A truck's control box hangs behind a 100 mm square column. Its back wall carries everything in it, and the cover. Positions (left / up) are from the column's middle, at the midpoint of its four M8 threads, which lie 56 mm across and 320 mm up.

- Seven 25 mm cable ports in the column, on its centreline, 40 mm apart, from -120 to +120.
- Units, each on two M5 screws 150 mm apart in height: 185 / 90, 185 / -100, -130 / 90, -250 / 90. Together 3.7 kg.
- A circuit board at -130 / -90, on six press-in standoffs of 4.2 mm: four at the corners of a rectangle about that point, 150 mm across and 90 mm up, and two at -145 / -120 and -105 / -45.
- A 22 mm sounder at 295 / -10.
- A holster, on 4.2 mm screws at -300 / -98 and -126; its lead passes at -300 / -30.
- The cover is 666 x 416 mm inside, its upper inner face at +208. It reaches 215 mm back from the column's face, and weighs about 12 kg with its touch panel. Four M5 screws hold it, 200 mm to each side, 21 mm behind the column's face, above and below.

60 a year.

The wall needs many threads and two ledges for the cover. One 5 mm S235 sheet gives both: laser-cut, tapped, and bent twice into a shallow channel. At 5 mm an M5 thread is as long as it is wide, so the units need no nuts behind the wall, where the column and the holster stand.

It is 662 mm wide and 414 mm high, which leaves the cover 2 mm on each side and 2 mm below. Its upper edge stands at +208, so it bears the cover's weight while the screws go in. A foam strip can fill the gap below. The cover does not stay there by itself: its centre of mass lies about 150 mm behind the column's face, and the ledge ends at 35 mm, so it tips back and can fall. Its rear must be held up until both upper screws are in, and before they are taken out.

The two lips reach 35 mm back from the column's face and carry the cover's M5 threads. They also stiffen the wall, which overhangs the column by 281 mm on each side.

All other holes are cut in the flat, among them four of 9 mm for the column's screws, seven ports of 25 mm in line with the column's, and 22.5 mm for the sounder.

The part in CadQuery (millimetres):

```python
"""Box back, drawn in the truck's coordinates: X ahead, Y to the left, Z up from the floor.

The column's middle, from which the brief measures, lies at y = 0, z = 1810; the column's rear face is at x = -550.
"""

import cadquery as cq

SIDES = (-1, 1)


def corners_of(along, across, u=0.0, v=0.0):
    """Four places on a rectangle about (u, v)."""
    return [(u + a * along / 2, v + b * across / 2) for a in SIDES for b in SIDES]


CLEAR = {3: 3.4, 4: 4.5, 5: 5.5, 6: 6.6, 8: 9, 10: 11, 12: 13.5, 16: 17.5, 20: 22, 24: 26}
SHEET = 2
COLUMN_X = -500
COLUMN = 100
PORT_D = 25
LEAD_HOLE = 12
COLUMN_REAR = COLUMN_X - COLUMN / 2
BOX_HALF = 335
BOX_Z = (1600, 2020)
BOX_LIP = 30
BOX_T = 5
BOX_SCREWS, BOX_PORTS, COVER_SCREWS = corners_of(56, 320, 0, 1810), [(0, 1690 + 40 * k) for k in range(7)], [(-571, y) for y in (-200, 200)]
BOX_PLAY = 2
SOUNDER_AT = (295, 1800)
SOUNDER_HOLE = 22.5
COMPUTER_AT, PLC_AT, SAFETY_AT, RADIO_AT, BOARD_AT = (185, 1900), (185, 1710), (-130, 1900), (-250, 1900), (-130, 1720)
CONTROLLERS = (COMPUTER_AT, PLC_AT, SAFETY_AT, RADIO_AT)
CONTROL_PITCH = 150
BOARD_HOLES = [*corners_of(150, 90), (15, -30), (-25, 45)]
BOARD_SEATS = [(BOARD_AT[0] - u, BOARD_AT[1] + v) for u, v in BOARD_HOLES]
PENDANT_AT = (-490, -300, 1740)
HOLSTER_SCREWS = (-28, -56)
PENDANT_LEAD = 40


def upright_pair(pitch, at=(0, 0)):
    return [(at[0], at[1] + s * pitch / 2) for s in SIDES]


low, high, lip = BOX_Z[0] + SHEET + BOX_PLAY, BOX_Z[1] - SHEET, COLUMN_REAR - BOX_T - BOX_LIP
width = 2 * (BOX_HALF - SHEET - BOX_PLAY)
face = cq.Workplane("YZ", origin=(COLUMN_REAR, 0, 0))
top = cq.Workplane("XY", origin=(0, 0, high))

# The bent sheet: inner bend radius BOX_T
inside = (
    cq.Workplane("XY", origin=(lip, 0, low + BOX_T))
    .box(BOX_LIP, width, high - low - 2 * BOX_T, centered=(False, True, False))
    .edges("|Y and >X")
    .fillet(BOX_T)
)
back = (
    cq.Workplane("XY", origin=(lip, 0, low))
    .box(BOX_LIP + BOX_T, width, high - low, centered=(False, True, False))
    .edges("|Y and >X")
    .fillet(2 * BOX_T)
    .cut(inside)
)

# Holes through the back wall
back = (
    back.copyWorkplane(face)
    .pushPoints(BOX_SCREWS)
    .hole(CLEAR[8])
    .pushPoints(BOX_PORTS)
    .hole(PORT_D)
    .pushPoints([hole for unit in CONTROLLERS for hole in upright_pair(CONTROL_PITCH, unit)])
    .hole(5)
    .pushPoints(BOARD_SEATS)
    .hole(4.2)
    .pushPoints([(PENDANT_AT[1], PENDANT_AT[2] + z) for z in HOLSTER_SCREWS])
    .hole(CLEAR[4])
    .pushPoints([(PENDANT_AT[1], PENDANT_AT[2] + PENDANT_LEAD)])
    .hole(LEAD_HOLE)
    .pushPoints([SOUNDER_AT])
    .hole(SOUNDER_HOLE)
)

# Cover screws through both lips
back = back.copyWorkplane(top).pushPoints(COVER_SCREWS).hole(5)

result = back
```
